This part carries a robot arm inside a welded steel cabinet frame and passes on 282 N m of tilt and 320 N m of twist. Take the arm's vertical axis as datum: the frame's top rails, 40 mm high, have their inner faces at y = -173.5 and y = 138.5 mm and at x = 123.5 mm, while the side toward -x is open. On top stands a ring of 240 mm outside and 184 mm inside diameter, held by four M10 bolts at 45° on a 215 mm circle and located by two 6 mm dowels on that circle at 0° and 180°; a 176 mm cover must drop out through the middle, and 100 sets are built a year.

Three rails surround the arm's foot, so a flat plate that fits between them and is welded along three sides is the shortest load path. S235 welds readily to the frame.

The plate is 312 mm wide and runs from x = 123.5 to -135 mm, 15 mm past the ring. Its 184 mm bore matches the ring and leaves the cover 4 mm all round. The weakest section runs through the bore and both dowel holes: 62.5 mm of steel are left. At 15 mm thick that gives 62.5 × 15² / 6 = 2,344 mm³, and 120 MPa if the whole tilt passed there. The yield is 235 MPa.

Outline and bore are laser cut. The four 11 mm bolt holes and two reamed 6 mm dowel holes are made after welding, because the welds' heat would pull them out of place. The worst bolt bears 282 / (2 × 0.1075) = 1.3 kN.

CAD program (FreeCAD, mm):

```python
"""Arm plate."""

import math

import FreeCAD as App
import Part
from FreeCAD import Vector

BASE_BOLT_R = 107.5
BASE_PIN = (6, 16, 7)
CABINET_X, CABINET_Y = (-575, 165), (-215, 180)
PANEL_T = 1.5
TUBE = 40
ARM_PLATE_T = 15
ARM_PLATE_FRONT = -135
CABLE_WAY_R = 92
CLEAR = {2: 2.4, 2.5: 2.9, 3: 3.4, 4: 4.5, 5: 5.5, 6: 6.6, 8: 9, 10: 11}


def polar(r, angle):
    return r * math.cos(math.radians(angle)), r * math.sin(math.radians(angle))


def on_circle(r, count, z, start=0.0):
    """Mouths on a bolt circle; count is their number."""
    return [Vector(*polar(r, start + 360 * k / count), z) for k in range(count)]


LEG_X = (CABINET_X[0] + PANEL_T + TUBE / 2, CABINET_X[1] - PANEL_T - TUBE / 2)
LEG_Y = (CABINET_Y[0] + PANEL_T + TUBE / 2, CABINET_Y[1] - PANEL_T - TUBE / 2)
MIDDLE_Y = sum(CABINET_Y) / 2
CROSS_RAIL = LEG_Y[1] - LEG_Y[0] - TUBE

plate = Part.makeBox(
    LEG_X[1] - TUBE / 2 - ARM_PLATE_FRONT,
    CROSS_RAIL,
    ARM_PLATE_T,
    Vector(ARM_PLATE_FRONT, MIDDLE_Y - CROSS_RAIL / 2, 0),
)
corners = [e for e in plate.Edges if e.BoundBox.ZLength > ARM_PLATE_T / 2]
plate = plate.makeFillet(8, corners)

ARM_PLATE_HOLES = [Part.makeCylinder(CLEAR[10] / 2, ARM_PLATE_T, p) for p in on_circle(BASE_BOLT_R, 4, 0, 45)]
ARM_PLATE_PINS = [Part.makeCylinder(BASE_PIN[0] / 2, ARM_PLATE_T, p) for p in on_circle(BASE_BOLT_R, 2, 0)]

plate = plate.cut([Part.makeCylinder(CABLE_WAY_R, ARM_PLATE_T)] + ARM_PLATE_HOLES + ARM_PLATE_PINS)

result = plate
Part.show(result)
```
